Design the moving closure of a vacuum valve, 400 a year, that a spring shuts with 51 N and a solenoid lifts by 6 mm with about 108 N. From the flat seat (z=0), which surrounds a 20 mm port in a 32 mm chamber, a 22×1.5 mm O-ring must seal and stay on the moving part when it lifts. A bellows of 0.08 mm stainless foil, 9 mm inside and 19 mm outside, joins it gas-tight at z=6; above that a guide with a 6 mm bore spans z=32 to 41, and the solenoid's plunger begins at z=42 with an M4 thread 9 mm deep. Gas at 0.03 mbar flows round it when open, and up to 1 bar of returning air presses it shut.

Head and stem are turned in one piece from 304L, whose low carbon suits the weld to the bellows. For that weld the neck carries a lip only 0.5 mm thick, which melts together with the thin foil.

The O-ring sits in a dovetail groove. Its mouth is 1.35 mm wide, narrower than the 1.5 mm cord, so the ring stays in when the valve opens. A 1 mm hole vents the groove, since trapped air would leak out slowly. The groove is 1.2 mm deep, and the ring is squeezed by 20% before metal meets metal. The spring offers 51 N / (π × 23.5 mm) = 0.7 N per mm for this, so it needs a soft ring and a test.

The 29 mm head leaves 1.5 mm all round for the gas. The 5.92 mm stem runs with 0.08 mm of play and ends in an M4 stud. At the stud's 3 mm relief the solenoid's pull gives 108 / 7.1 mm² = 15 MPa.

The model, in OpenSCAD:

```openscad
// Poppet. Here z = 0 lies 14 mm above the seat, so the brief's heights are 14 more than these.

$fn = 96;
eps = 0.01;

PITCH = 0.7;  // M4
RELIEF = 2;
LIP_T = 0.5;  // weld lips for the bellows
LIP_GROOVE = 2;
LIP_H = LIP_T + LIP_GROOVE;
VALVE_SEAT = -14;
VALVE_BELLOWS_Z = -8;
PLUNGER_Z = 28;

VALVE_BELLOWS_D = 19;
POPPET_SEAL = 22;  // a ring of 60 Shore A, which the spring alone squeezes to the metal stop
POPPET_CORD = 1.5;
POPPET_SQUEEZE = 0.2;
DOVETAIL_MOUTH = 0.9 * POPPET_CORD;  // it keeps the ring when the valve opens
DOVETAIL_FLANK = 30;
DOVETAIL_DEPTH = (1 - POPPET_SQUEEZE) * POPPET_CORD;
DOVETAIL_R = 0.5;
STEM_D = 6;

mean = (POPPET_SEAL + POPPET_CORD) / 2;
mouth = DOVETAIL_MOUTH / 2;
groove_floor = VALVE_SEAT + DOVETAIL_DEPTH;
foot = mouth + DOVETAIL_DEPTH * tan(DOVETAIL_FLANK);

module rod(d, z0, z1) {
    translate([0, 0, z0]) cylinder(d = d, h = z1 - z0);
}

// An outside thread with a relief at its shoulder and a chamfer at its tip.
module stud(d, pitch, shoulder, tip, relief) {
    root = round((d / 2 - 0.7 * pitch) * 10) / 10;
    rotate_extrude()
        polygon([
            [0, shoulder],
            [root, shoulder],
            [root, shoulder + relief],
            [d / 2, shoulder + relief],
            [d / 2, tip - (d / 2 - root)],
            [root, tip],
            [0, tip]
        ]);
}

// A thin lip on a neck, which melts with the end of a bellows.
module weld_lip(d, face) {
    rod(d - 2 * LIP_GROOVE, face - LIP_H, face);
    rod(d, face - LIP_T, face);
}

// A dovetail ring groove, rounded at the corners of its floor.
module seal_groove() {
    corner = foot - DOVETAIL_R / tan((90 - DOVETAIL_FLANK) / 2);
    rotate_extrude()
        translate([mean, 0]) {
            hull() {
                for (side = [-1, 1])
                    translate([side * corner, groove_floor - DOVETAIL_R])
                        circle(r = DOVETAIL_R);
                polygon([
                    [-mouth, VALVE_SEAT],
                    [mouth, VALVE_SEAT],
                    [0, groove_floor - DOVETAIL_R]
                ]);
            }
            translate([-mouth, VALVE_SEAT - eps])
                square([2 * mouth, 2 * eps]);
        }
}

difference() {
    union() {
        rod(29, VALVE_SEAT, VALVE_BELLOWS_Z - LIP_H);
        weld_lip(VALVE_BELLOWS_D, VALVE_BELLOWS_Z);
        rod(STEM_D - 0.08, VALVE_BELLOWS_Z, PLUNGER_Z);
        stud(4, PITCH, PLUNGER_Z, PLUNGER_Z + 8, RELIEF);
    }
    seal_groove();
    translate([mean + foot, 0, 0])
        rod(1, VALVE_SEAT - eps, groove_floor - 0.3);  // vents the groove
}
```
